This frame joins the round glass lid of a benchtop vacuum centrifuge to its hinge and latch. Datum: centre of the glass's underside; x right, y back, z up, in mm.

- Glass: 334 diameter, 19 thick, 3.7 kg. Foam tape 1 thick lies on it, radius 147 to 166. Clear view: 290 or more.
- Four clips under the glass's edge, top face z 0, at 55°, 125°, 235° and 305° from x. Each has holes 9 either side of radius 172.
- Hinge bar: a jaw 200 long, open from z 1 to 23.1, back wall y 180.2, upper lip from y 163. Holes at y 175, x 0 and ±80.
- Striker: top face z 6; holes at x −113 and −129, y −160. It pulls down with 90 N at x −100.
- Screws: thirteen tapping screws 3.5 × 13, driven from below.
- Cabinet's finger recess: 96 wide, forward from y −173.
- Open lid: 30 N backward push at the front edge.
- Chamber at up to 100 °C.
- 1,000 a year.

Curved outline, ledge and thirteen screw bosses come from one mould, which 1,000 a year can pay for. ABS shrinks little, which helps so wide a frame stay flat, but plain grades soften above 80 °C. With the chamber at 100 °C that leaves the ledge no sure margin, so the frame must be moulded in a high-heat ABS that softens above 100 °C.

The roof is 3 mm thick, with a 292 mm opening, and its ledge rests on the tape. Warmed by 80 K, the frame grows 167 × 87 × 10⁻⁶ × 80 = 1.2 mm more than the glass at the rim. The soft tape allows this, and the side walls and bosses stand at least 1.5 mm from the glass.

The front edge reaches y −197, 24 mm over the finger recess, so fingers can get under it. A push there puts 30 × 360 = 10,800 N mm on the hinge jaw. Six ribs at the rear stiffen the part that the jaw grips, and six brace the front. They are 1.8 mm thick at the root, thinner than the roof, to limit sink marks.

The striker's nearer boss is pulled with 90 × 29 / 16 = 163 N, so a rib ties both its bosses together. Outer walls have 1° of draft.

The model, in CadQuery:

```python
"""Lid surround. z = 0 is the lower edge of its walls, 1 mm above the glass's underside.

GLASS_Z, LID_Z and STRIKER_TOP are heights above the bench.
"""

from math import cos, radians, sin, tan
import cadquery as cq

GLASS_Z = 262
LID_Z, LID_H, LID_R, WINDOW_R = 263, 22, 171.5, 147
LID_FRONT, LID_HALF, LID_REAR, BAR_HALF = -197, 147, 180, 100
GLASS_T = 19
LID_WALL = 2.5
CLIP_ANGLES = (55, 125, 235, 305)
CLIP_HOLES = [(172, y) for y in (-9, 9)]
CLIP_SCREWS = [
    (x * cos(radians(a)) - y * sin(radians(a)), x * sin(radians(a)) + y * cos(radians(a)))
    for a in CLIP_ANGLES
    for x, y in CLIP_HOLES
]
BAR_SCREWS = [(x, 175) for x in (-80, 0, 80)]
STRIKER_X = -100
STRIKER_TOP = 268
LATCH_Y = -160
STRIKER_SCREWS = [(STRIKER_X - x, LATCH_Y) for x in (13, 29)]


def turned(*profile):
    """A solid of revolution about z, through (r, z)."""
    return cq.Workplane("XZ").polyline(profile).close().revolve(360, (0, 0, 0), (0, 1, 0))


def taper(d, length, draft):
    """A boss (draft > 0) or its cored hole (draft < 0), rising along +z from the screw's seat."""
    return cq.Solid.makeCone(d / 2, d / 2 + length * tan(radians(draft)), length)


def lid_outline(inset=0):
    waist_x, waist_y = LID_R * cos(radians(-28)), LID_R * sin(radians(-28))
    cheek_x, cheek_y = LID_R * cos(radians(30)), LID_R * sin(radians(30))
    bar_y = cheek_y + (cheek_x - BAR_HALF) / tan(radians(30))
    outline = (
        cq.Workplane("XY")
        .moveTo(-LID_HALF, LID_FRONT + 4)
        .threePointArc((0, LID_FRONT), (LID_HALF, LID_FRONT + 4))
        .lineTo(waist_x, waist_y)
        .threePointArc((LID_R, 0), (cheek_x, cheek_y))
        .lineTo(BAR_HALF, bar_y)
        .lineTo(BAR_HALF, LID_REAR)
        .lineTo(-BAR_HALF, LID_REAR)
        .lineTo(-BAR_HALF, bar_y)
        .lineTo(-cheek_x, cheek_y)
        .threePointArc((-LID_R, 0), (-waist_x, waist_y))
        .close()
    )
    face = cq.Face.makeFromWires(outline.val())
    for radius, low, high in (
        (150, waist_y - 1, waist_y + 1),
        (12, LID_FRONT, LID_FRONT + 5),
        (4, 150, LID_REAR + 1),
    ):
        corners = [v for v in face.Vertices() if low < v.Center().y < high]
        face = face.fillet2D(radius, corners)
    outline = cq.Workplane("XY").newObject([face.outerWire()]).toPending()
    return outline.offset2D(-inset) if inset else outline


def lid_body():
    return (
        lid_outline()
        .extrude(LID_H, taper=1)
        .faces(">Z")
        .edges()
        .fillet(3)
        .cut(
            turned(
                (0, GLASS_T),
                (WINDOW_R - 1, GLASS_T),
                (WINDOW_R - 0.9, GLASS_T + 1),
                (WINDOW_R + 0.5, LID_H),
                (0, LID_H),
            )
        )
    )


lid = lid_body().cut(lid_outline(LID_WALL).extrude(GLASS_T, taper=1))
rib_limit = lid_outline(1).extrude(LID_H)

for xs, end in (((-88, -55, -20, 20, 55, 88), LID_FRONT + 2), ((-92, -62, -35, 35, 62, 92), LID_REAR)):  # ribs
    profiles = cq.Sketch().push([(x, LID_H / 2) for x in xs]).trapezoid(1.8, LID_H - 4, 89.4, angle=180)
    ribs = (
        cq.Workplane("XZ")
        .placeSketch(profiles)
        .extrude(-end)
        .cut(cq.Workplane(obj=cq.Solid.makeCone(LID_R - 2, LID_R - 2.5, LID_H)))
        .intersect(rib_limit)
    )
    lid = lid.union(ribs)

# a rib through the striker's bosses
profile = cq.Sketch().push([(LATCH_Y, LID_H - 2 - 14 / 2)]).trapezoid(1.8, 14, 89.4, angle=180)
striker_rib = (
    cq.Workplane("YZ", origin=(-88, 0, 0))
    .placeSketch(profile)
    .extrude(-LID_HALF)
    .intersect(rib_limit)
)
lid = lid.union(striker_rib)

for places, z in ((BAR_SCREWS, 0), (STRIKER_SCREWS, STRIKER_TOP - LID_Z), (CLIP_SCREWS, GLASS_Z - LID_Z)):
    boss = taper(7, GLASS_T + 1 - z, 0.6)
    hole = taper(2.8, GLASS_T - z, -0.55)
    seats = cq.Workplane("XY", origin=(0, 0, z)).pushPoints(places)
    lid = lid.union(seats.eachpoint(lambda loc: boss.moved(loc), True))
    lid = lid.cut(seats.eachpoint(lambda loc: hole.moved(loc), True))

result = lid
```
